A copper blade, 40 wide and 4 thick, sits on a turning post but can take only one of the post's two screws. If its contact freezes, the blade would pivot round that screw. Design the piece underneath that prevents this.

Origin on the post's axis; y runs along the blade.

- Post screws: M8 at (12.7, 12.7), which also holds the blade, and at (-12.7, -12.7), which is yours alone.
- Blade: an M6 at (0, 98) can join it to your piece.
- Contact leaves of the blade's width start at y = 107, at your level. Don't touch them.

Worst load: 420 N sideways on the blade at y = 178. Your piece adds to the post's height, so keep it thin. Rain and ice for 25 years; 4,500 a year.

Held by both screws, a flat strip can't turn, and the M6 at y = 98 passes that on to the blade. The frozen contact's moment about the shared screw is 420 x 165 = 69 N m, so the M6 carries about 810 N.

The strip works on edge, where even 2 mm is stiff. Its weakest place is beside the shared screw's 9 mm hole, which lies off centre. Without help from friction the edge there sees about 240 MPa. That is at the yield of plain mild steel, so the strip is S355.

It is as wide as the blade, 40 mm. It starts at y = -21, to enclose the second screw, and stops at 106.5, half a millimetre short of the leaves. The holes are 9 mm for the M8 screws and 6.6 mm for the M6. Being flat, it is simply laser cut, tumbled and hot-dip galvanised. Rain in town air takes up to 2 µm of zinc a year: plating, some 12 µm thick, could be gone in 6 years, but the 55 µm that a dipped 2 mm strip takes on lasts 27.

CAD program (build123d, mm):

```python
"""Blade stiffener."""

from build123d import *

CLEAR = {5: 5.5, 6: 6.6, 8: 9, 10: 11, 12: 14}
END_PLAY = 0.5
CORNER_R = 1
MAIN_SWING = 90
LEVER_ANGLE = 270 - MAIN_SWING / 2
CAP_BOLTS = 36
BLADE_W = 40
STIFFENER_T, STIFFENER_TAIL = 2, 21
LEAF_ROOT = 107
TAB_BOLT_R = 98
FROM_FRONT = (Align.CENTER, Align.MIN)

with BuildPart() as stiffener:
    with BuildSketch() as outline:
        with Locations((0, -STIFFENER_TAIL)):
            Rectangle(BLADE_W, STIFFENER_TAIL + LEAF_ROOT - END_PLAY, align=FROM_FRONT)
        fillet(outline.vertices(), CORNER_R)
        with PolarLocations(CAP_BOLTS / 2, 2, LEVER_ANGLE):
            Circle(CLEAR[8] / 2, mode=Mode.SUBTRACT)
        with Locations((0, TAB_BOLT_R)):
            Circle(CLEAR[6] / 2, mode=Mode.SUBTRACT)
    extrude(amount=STIFFENER_T)

result = stiffener.part
```
